Electronics in a sealed drum sit on a rack of four long bars, which draws out with one of the drum's end caps. One and the same plate is to close both ends of the rack. Positions are from the drum's axis, angles from the horizontal.

- The bars are 10 mm square with M4 threads in their ends, at ±85 across and at heights −50 and +30.
- At one end the plate lies flat on the cap, in a recess of 234 diameter and 12 deep. The cap has M4 threads on a 135 circle at 15, 165, 255 and 285°.
- At the other end a 148 mm plug panel with the same four threads is screwed to it. There are 8 mm between the bars' ends and the other cap, which has the same recess. That end can sink by 0.4 and mustn't touch the cap.
- Leads and plugs need the middle open to 100 mm.
- The rack weighs about 3 kg and hangs from one end when it is out.
- Dry air; four a year.

Everything on this plate but four countersinks goes straight through, so it is laser cut from 4 mm 5052 sheet, countersunk on a drill press and tumbled.

Its diameter is 233. That leaves 0.5 all round in the recess, more than the 0.4 by which the free end sinks. The central hole is 110, which passes the plugs and still leaves about 10 mm of metal inside the screws on the 135 circle.

The four bar screws are countersunk, because that face lies flat against the cap. One pattern of four plain 4.5 holes serves the cap at one end and the panel at the other.

When the rack hangs out, 30 N at about 170 mm gives 5 N m. The cap screws stand 83 apart in height, so the two upper ones share about 60 N. Five 38 mm windows take out some 60 g.

The model, in CadQuery:

```python
"""Rack disc."""

import math
import cadquery as cq

CLEAR = {3: 3.4, 4: 4.5, 5: 5.5, 6: 6.6, 8: 9}
SINK = {3: 6.9, 4: 9.2}
CAP_RECESS = 234
DISC_D, DISC_T, DISC_HOLE, DISC_PCD, DISC_ANGLES = CAP_RECESS - 1, 4, 110, 135, (15, 165, 255, 285)
DISC_WINDOW_D, DISC_WINDOW_R, DISC_WINDOW_ANGLES = 38, 90, (50, 90, 130, 235, 305)
RAIL_X = 85
RAIL_LEVELS = (-50, 30)
SIDES = (-1, 1)  # left and right of the drum's axis


def polar(r, angle):
    return r * math.cos(math.radians(angle)), r * math.sin(math.radians(angle))


DISC_RAILS = [(s * RAIL_X, z) for z in RAIL_LEVELS for s in SIDES]


def make_rack_disc():
    return (
        cq.Workplane("XY")
        .circle(DISC_D / 2)
        .circle(DISC_HOLE / 2)
        .pushPoints([polar(DISC_WINDOW_R, a) for a in DISC_WINDOW_ANGLES])
        .circle(DISC_WINDOW_D / 2)
        .pushPoints([polar(DISC_PCD / 2, a) for a in DISC_ANGLES])
        .circle(CLEAR[4] / 2)
        .extrude(DISC_T)
        .faces(">Z")
        .workplane(origin=(0, 0, DISC_T))
        .pushPoints(DISC_RAILS)
        .cskHole(CLEAR[4], SINK[4], 90)
    )


result = make_rack_disc()
```
